- Sits on the free end of a ball screw, inside a hollow rod. When the cylinder's cap is off, and the normal end stop with it, this piece must keep the nut from running off the thread.
- Screw: 16 mm across, ending in a flat shoulder (datum) with an M10 tip 14 mm long, threaded from 3 mm up.
- Nut: 16 mm bore, 28 mm body; it arrives from below with up to 4,800 N.
- Rod: 25 mm bore, sliding past the turning screw.
- An acetal steady ring, bore 16.2 mm and 9.8 mm long, must be carried above the stop and kept there by a circlip for a 16 mm shaft (groove 15.2 x 1.1 mm).
- It must be possible to tighten it with a spanner.
- Greased surroundings. 1,200 pieces yearly.

One turned piece does both jobs: a head that catches the nut, and a hub that carries the steady ring.

The head is 23 mm across and 4 mm thick, which leaves 1 mm to the rod's bore all round. Two flats at 19 mm take the spanner. What remains outside the 16 mm bore of the nut is about 179 mm², so 4,800 N gives 27 MPa. C45 takes that easily and holds a good M10 thread, on which the whole load hangs.

The hub is 16 mm across and reaches 17 mm from the shoulder. The ring lies between the head and the circlip's groove, which starts at 14 mm, so the ring has 0.2 mm of end play. The M10 thread goes right through. Turning and tapping are followed by milling of the flats and blackening.

The model, in FreeCAD:

```python
"""Tip stop."""

import FreeCAD as App
import Part
from FreeCAD import Vector

EDGE = 0.5  # broken edges and lead-ins
TIP_M = 10
STOP_D, STOP_H, STOP_AF, STOP_HUB, STOP_L = 23, 4, 19, 16, 17
CLIP_AT = 14
CLIP_GROOVE_D = 15.2
CLIP_GROOVE_W = 1.1


def annulus(outer, inner, height, z=0):
    base = Vector(0, 0, z)
    return Part.makeCylinder(outer / 2, height, base).cut(Part.makeCylinder(inner / 2, height, base))


def rim(shape, d, z):
    """The round edges of diameter d about the z axis, at height z."""
    circles = [e for e in shape.Edges if isinstance(e.Curve, Part.Circle)]
    return [e for e in circles if abs(2 * e.Curve.Radius - d) < 0.001 and (e.Curve.Center - Vector(0, 0, z)).Length < 0.001]


stop = Part.makeCylinder(STOP_D / 2, STOP_H)
stop = stop.fuse(Part.makeCylinder(STOP_HUB / 2, STOP_L)).removeSplitter()
stop = stop.cut(Part.makeCylinder(TIP_M / 2, STOP_L + 2, Vector(0, 0, -1)))
stop = stop.makeChamfer(EDGE, rim(stop, STOP_HUB, STOP_L))
stop = stop.cut(annulus(STOP_D, CLIP_GROOVE_D, CLIP_GROOVE_W, CLIP_AT))
flats = Part.makeBox(STOP_AF, 2 * STOP_D, STOP_L, Vector(-STOP_AF / 2, -STOP_D, 0))
stop = stop.common(flats).removeSplitter()  # spanner flats

result = stop
Part.show(result)
```
